Each of the six suction cups on a glass lifter sits on a sprung stem, so that all of them meet the pane. 900 a year.

In line, from back to front:

- A 36 mm cap, 5 thick, with one M10 × 20 screw. It stops the stem and carries a hanging pane.
- A guide with two lined bushes of 25 mm bore, 103 over their flanges.
- A spring, 60 long as fitted, then a loose spacer of 23.5.
- The cup's back, with an M20 thread 26 deep. The glass is 52 further on.

The stem slides up to 24 mm as the cup is pressed on. Sideways each cup carries 1.3 kN at the glass, or 2.6 kN if half the cups lose vacuum. Site dust settles on it, and nobody will oil it.

With half the cups lost, the stem is a short cantilever. At the front bush it sees 2.6 kN × 135.5 mm on a 25 mm bar, about 233 MPa. In the undercut behind the thread only 16.4 mm is left, and the lever is 52 mm: about 314 MPa. Mild steel would yield there, so the stem is quenched and tempered 42CrMo4.

It is turned from bar, ground and hard chromed, because it slides in dry bushes with dust about. The shank is drawn 0.08 mm under 25.

Its length is the sum of what it carries: 103 + 60 + 23.5 = 186.5 mm to the shoulder. The shank has no step, so spring, spacer and guide all slide on from the back.

In front, an M20 stud 24 mm long stops 2 mm short of the cup's thread bottom, so the shoulder seats first. At the back, an M10 thread 20 mm deep takes the cap's screw.

The model, in CadQuery:

```python
"""Cup stem."""

import cadquery as cq

PLATE = 12
THICK_PLATE = 20
PIN_PLAY = 0.08
PITCH = {3: 0.5, 4: 0.7, 5: 0.8, 6: 1, 8: 1.25, 10: 1.5, 12: 1.75, 16: 2, 20: 2.5}
TAP_DRILL = {3: 2.5, 4: 3.3, 5: 4.2, 6: 5, 8: 6.8, 10: 8.5, 12: 10.2, 16: 14, 20: 17.5}
PIN_THREAD = 20
BUSH = {25: (28, 21.5, 35, 1.5), 30: (34, 26, 42, 2), 40: (44, 26, 53, 2), 50: (55, 40, 66, 2)}  # outside, length, flange, its thickness
MOUNT_X = 208
SLEW_H = 100
SPINE_W = 70
SLEEVE_W = 60
SPINE_X = MOUNT_X + THICK_PLATE + SLEW_H + PLATE + SPINE_W / 2
CUP_FACE = 572
CUP_H = 52
STEM_D = 25
STEM_THREAD = 20
STEM_STUD = 24
GUIDE_BACK = SPINE_X - SLEEVE_W / 2 - 10
STEM_BACK = GUIDE_BACK - BUSH[STEM_D][3]


def relief(size):
    """Diameter of the undercut behind a thread, DIN 76."""
    return size - {20: 3.6}[size]


def half_outline(*corners):
    """Half the section of a turned piece, by diameters and heights."""
    return cq.Workplane("XZ").polyline([(d / 2, z) for d, z in corners]).close()


def tapped_end(size, depth, z, way):
    """Corners of a tapped blind hole in the end at z, from the axis outward."""
    floor = z + way * (depth + 3 * PITCH[size])
    return [(0, floor + way * 0.18 * TAP_DRILL[size]), (TAP_DRILL[size], floor), (TAP_DRILL[size], z + way * depth), (size, z + way * depth), (size, z)]


def threaded_end(size, length, z):
    """Corners of a thread with its undercut that rises from a shoulder at z."""
    return [(relief(size), z), (relief(size), z + 2 * PITCH[size]), (size, z + 2 * PITCH[size]), (size, z + length - 2), (size - 4, z + length), (0, z + length)]


STEM_LONG = CUP_FACE - CUP_H - STEM_BACK

d = STEM_D - PIN_PLAY
stem = half_outline(
    *tapped_end(10, PIN_THREAD, 0, 1), (d - 2, 0), (d, 1), (d, STEM_LONG), *threaded_end(STEM_THREAD, STEM_STUD, STEM_LONG)
).revolve(360, (0, 0, 0), (0, 1, 0))

result = stem
```
